Cover for the sprung side of a universal joint's hinge; the one machine a year takes three.

- It closes a cheek 7 mm thick with a 32 mm round end and four M2.5 threads on a 23.5 mm circle.
- Behind it is a 698 bearing. The outer ring is 19 mm across and nominally stands 1 mm out of the cheek.
- A wave washer pushes that ring outward and sets the hinge's preload. The length tolerance of the parts adds up to 0.35 mm, and the cover must never press on the ring.
- A screw head with a 12 mm washer turns with the inner ring and reaches 4.2 mm above the cheek.
- The bearing has its own shields. The cover keeps dirt and fingers off the turning screw.

If this cap touched the ring, it would cancel the preload, so it sits flat on the cheek and gives the ring room. The ledge inside is 1.5 mm up and the ring stands 1 mm proud. That leaves 0.5 mm, more than the 0.35 mm the tolerances can use.

Below the ledge, a 19.04 mm recess centres the cap on the ring without loading it. Above it, a 16.5 mm hollow rises to 4.5 mm and clears the turning screw by a nominal 0.3 mm. If all the tolerance went outward the screw would just touch, so that gap is checked at assembly. The floor is 1 mm, as it carries nothing.

I turn it from aluminium bar, 30 mm across, so it stays inside the cheek's round end. Four plain 2.9 mm holes go straight through, and the screw heads sit on the top face.

The part in build123d (millimetres):

```python
"""Small inner cap."""

import math
from build123d import *

CLEAR = {2.5: 2.9, 3: 3.4, 4: 4.5, 5: 5.5}
SINK = {2.5: (5, 2.7), 3: (6, 3.3), 4: (8, 4.4), 5: (10, 5.5)}  # counterbores for ISO 4762 heads
LEAD_IN = 0.3
PILOT_PLAY = 0.04  # on the recess that goes over the bearing's outer ring
B698 = (8, 19, 6, 11.5, 16.5)
RING_PROUD = 1  # each outer ring stands out of its cheek and centres the cap
SMALL_CAP = (30, 5.5, 23.5)
CAP_FLOOR, CAP_NIP, CAP_PLAY = 1, 0.3, 0.5  # a clamping cap stands clear of its cheek by the nip, a spring cap of its ring by the play
DOWN = (Align.CENTER, Align.CENTER, Align.MAX)


def circle(pcd, count, start=0):
    angles = [math.radians(start + 360 * k / count) for k in range(count)]
    return [(pcd / 2 * math.cos(a), pcd / 2 * math.sin(a)) for a in angles]


SMALL_HOLES = circle(SMALL_CAP[2], 4)


def bore(d, depth):
    Cylinder(d / 2, depth, align=DOWN, mode=Mode.SUBTRACT)


def counterbored(m, through, depth=None):
    bore(CLEAR[m], through)
    bore(SINK[m][0], depth or SINK[m][1])


def on(plane, points):
    return Locations(*[plane.location * Pos(x, y) for x, y in points])


def top(z):
    return Plane.XY.offset(z)


def half_section(*points):
    """The (radius, z) outline of a round piece, for revolve."""
    with BuildSketch(Plane.XZ) as section:
        with BuildLine():
            Polyline(*points, close=True)
        make_face()
    return section.sketch


def cap_steps(clamps):
    """Heights of a cap's underside and of its ledge over the cheek."""
    return (CAP_NIP, RING_PROUD) if clamps else (0, RING_PROUD + CAP_PLAY)


sizes = SMALL_CAP
bearing = B698
holes = SMALL_HOLES
clamps = False
sunk = False

(outside, high, _), (low, ledge), r, hollow = sizes, cap_steps(clamps), (bearing[1] + PILOT_PLAY) / 2, bearing[4] / 2
with BuildPart() as part:
    revolve(half_section((0, high - CAP_FLOOR), (hollow, high - CAP_FLOOR), (hollow, ledge), (r, ledge), (r, low + LEAD_IN), (r + LEAD_IN, low),
                         (outside / 2, low), (outside / 2, high - LEAD_IN), (outside / 2 - LEAD_IN, high), (0, high)), Axis.Z)
    with on(top(high), holes):
        if sunk:
            counterbored(2.5, high)
        else:
            bore(CLEAR[2.5], high)

result = part.part
```
